The feedback cable of a servo motor leaves through a plastic outlet with a sloping front face, and this piece closes that face. From the middle of the face's lower edge, measured up the slope, the face is 22 mm wide up to 7.7 mm, then narrows to 11 at its top, 13.5 mm up. It leans back 35 degrees from upright, and along its lower edge a ledge stands out 3.3 mm, square to it. The cap carries on the lines of the outlet's level top and bevelled shoulders, and ends flush with the ledge. A 6 mm cable comes out square to the face, 5.9 mm up. Round the cable a rubber ring, 8.2 mm outside, stands 0.6 mm proud and must be pressed flush. Pilot holes for 2.2 x 6.5 tapping screws, 5.6 mm deep, lie 6.7 mm either side of the cable. Coolant splashes the outside, and 50,000 are wanted a year.

The job is to press a rubber ring evenly, so stiffness counts: PA6 with 30% glass, 3.3 mm thick. It is moulded along the cable's direction, so the hole and the screw seats all come from plain cores with 1.5 degrees of draft.

The hole is 6.4 mm at the outside and 6.2 at the ring. The cable passes freely, and 1 mm of the ring's width is still covered all round. The screws stand level with the cable, one on each side, so their pull goes straight over the ring and doesn't tip the cap.

Their heads sink into seats 4.5 mm across and 1.9 deep. That leaves 1.4 mm under the head and 5.1 mm of screw in a 5.6 mm pilot, so the screw can't bottom before the cap is down. The outline follows the outlet's face, 0.1 mm inside it at the sides and the foot, and the outer edge has a 0.25 mm chamfer.

CAD program (build123d, mm):

```python
"""Signal cap."""

import math
from build123d import *

COVER_DRAFT = 0.8
OUTLET_H = 14.2
LEDGE_H = 5
LEDGE_LAND = 0.6
SHOULDER_H = 9.4
OUTLET_TILT = 35
OUTLET_DRAFT = 1.5
CAP_T, CAP_SINK_D, CAP_SINK_DEEP = 3.3, 4.5, 1.9
LEAD_UP = 5.9  # the lead's place up the cap's face
GASKET_GAP = 1.2
SIGNAL = dict(at=101, lean=COVER_DRAFT, wide=22.4, top=11, long=26.5, lead=6, cap_x=6.7, screw=(7.3, 15), slot=(9.6, 16, 24.5))


def tan(degrees):
    return math.tan(math.radians(degrees))


def half_section(points):
    """The (radius, z) outline of a turned shape."""
    with BuildSketch(Plane.XZ) as section:
        Polygon(*points, align=None)
    return section.sketch


def taper_pin(d, z0, z1, draft):
    """A cored hole or a boss: d across at z0, narrowing toward z1."""
    return half_section([(0, z0), (d / 2, z0), (d / 2 - abs(z1 - z0) * tan(draft), z1), (0, z1)])


def cored(d, z0, z1, draft):
    with BuildPart() as pin:
        revolve(taper_pin(d, z0, z1, draft), Axis.Z)
    return pin.part


TILT_SIN, TILT_COS = math.sin(math.radians(OUTLET_TILT)), math.cos(math.radians(OUTLET_TILT))
OUTWARD = Vector(0, -TILT_COS, TILT_SIN)
CAP_FACE = Plane((0, LEDGE_LAND, LEDGE_H), x_dir=(1, 0, 0), z_dir=OUTWARD)
CAP_SEAT = CAP_FACE.offset(-CAP_T)


def gable(outlet, inset, base):
    """An outlet seen from the front: upright sides, bevelled shoulders, flat top."""
    foot, top = outlet["wide"] / 2 - inset, outlet["top"] / 2 - inset * 0.4
    side = [(foot - (base - GASKET_GAP) * tan(OUTLET_DRAFT), base), (foot - (SHOULDER_H - GASKET_GAP) * tan(OUTLET_DRAFT), SHOULDER_H - inset * 0.4), (top, OUTLET_H - inset)]
    return [*side, *[(-x, z) for x, z in side[::-1]]]


def cap_outline(outlet, plane, inset):
    """The gable as it shows on a face of the cap."""
    points = gable(outlet, 0, GASKET_GAP)
    up = lambda z: max((z - plane.origin.Z) / TILT_COS, 0) + (inset if z < LEDGE_H else 0)
    return [(math.copysign(points[1][0] - inset, x) if z <= SHOULDER_H else x - math.copysign(inset, x), up(z)) for x, z in points]


outlet = SIGNAL

with BuildPart() as cap:
    with BuildSketch():
        Polygon(*cap_outline(outlet, CAP_SEAT, 0.1), align=None)
    with BuildSketch(Plane.XY.offset(CAP_T)):
        Polygon(*cap_outline(outlet, CAP_FACE, 0.2), align=None)
    loft(ruled=True)
    chamfer(cap.faces().sort_by(Axis.Z)[-1].edges(), 0.25)
    with Locations((0, LEAD_UP)):
        add(cored(outlet["lead"] + 0.4, CAP_T, 0, 1.5), mode=Mode.SUBTRACT)
    with Locations((-outlet["cap_x"], LEAD_UP, CAP_T), (outlet["cap_x"], LEAD_UP, CAP_T)):
        add(cored(CAP_SINK_D, 0, -CAP_SINK_DEEP, 1.5), mode=Mode.SUBTRACT)
        Hole(2.4 / 2)

result = cap.part
```
